- Needed: 1,200 a year, for the tracks of a 2.6 t carrier. The roller carries the machine on the track's inner side and keeps the track from slipping off sideways.
- Datum: the roller's middle, on its axis.
- Track: two rows of steel-cored guide lugs. Their flat tops lie 15 to 37 mm to each side, 35 mm below the axis. The gap between the rows is 30 mm wide at the tops, narrows to 26, and is 29 mm deep.
- Bearings: two taper roller bearings 30205 (52 mm outside, 16.25 wide), back to back, outer faces 78 mm apart.
- Seals: two lip seals 25 x 52 x 7, each 3 mm outside its bearing. A shim and a circlip on the axle lie in between.
- Room: 106 mm between the supports.
- Load: 19 kN on one roller over a kerb. Speed: up to 270 rpm.
- Grit, mud and water.

Grit under load wears the surfaces, so the roller is turned from C45 and hardened to about 50 HRC on flange and treads. The bearing seats are ground afterwards.

The treads are 70 mm across, which suits the lugs' height, and run out to 49 mm, well past the lug tops. The centre flange is 94 mm across and reaches 12 mm down between the lugs. It is 22 mm wide at its root and tapers to 16 mm, so it finds its way back into the gap when the track wanders.

Each end has one plain 51.98 mm seat for both cup and seal, which a single cut finishes. The cup is pressed in by 0.02 mm against a 3 mm high shoulder. The wall over the bearing is 9 mm. Shared evenly, each bearing takes about 9.5 kN of the 19.

At 98 mm long, the roller leaves 8 mm between the supports for mud to fall out.

CAD program (build123d, mm):

```python
"""Roller."""

from build123d import *

SEAT_GRIP = 0.02  # interference of a bearing or pin in its bore
LEAD_IN = 0.5
ROLLER_D = 70
ROLLER_L, ROLLER_FLANGE, ROLLER_BORE = 98, (94, 16, 22), 46  # flange: diameter, width at rim and root
B30205 = (25, 52, 16.25, 15, 13)
ROLLER_SPAN = 78


def half_section(*points):
    """Half section of a round piece about z, from (radius, z) corners."""
    with BuildSketch(Plane.XZ) as section:
        Polygon(*points, align=None)
    return section.sketch


def rims(part, *places):
    """The circular edges about z at the given (diameter, z)."""
    return [e for e in part.edges().filter_by(GeomType.CIRCLE) if any(abs(2 * e.radius - d) < 0.1 and (e.arc_center - Vector(0, 0, z)).length < 0.01 for d, z in places)]


half, seat, (flange, rim, root) = ROLLER_L / 2, B30205[1] - SEAT_GRIP, ROLLER_FLANGE
shoulder = ROLLER_SPAN / 2 - B30205[2]
with BuildPart() as roller:
    revolve(half_section((ROLLER_BORE / 2, 0), (flange / 2, 0), (flange / 2, rim / 2 - 1), (flange / 2 - 1, rim / 2), (ROLLER_D / 2, root / 2), (ROLLER_D / 2, half), (seat / 2, half), (seat / 2, shoulder), (ROLLER_BORE / 2, shoulder)), Axis.Z)
    chamfer(rims(roller, (ROLLER_D, half)), 1)
    chamfer(rims(roller, (seat, half)), LEAD_IN)
    mirror(about=Plane.XY)

result = roller.part
```
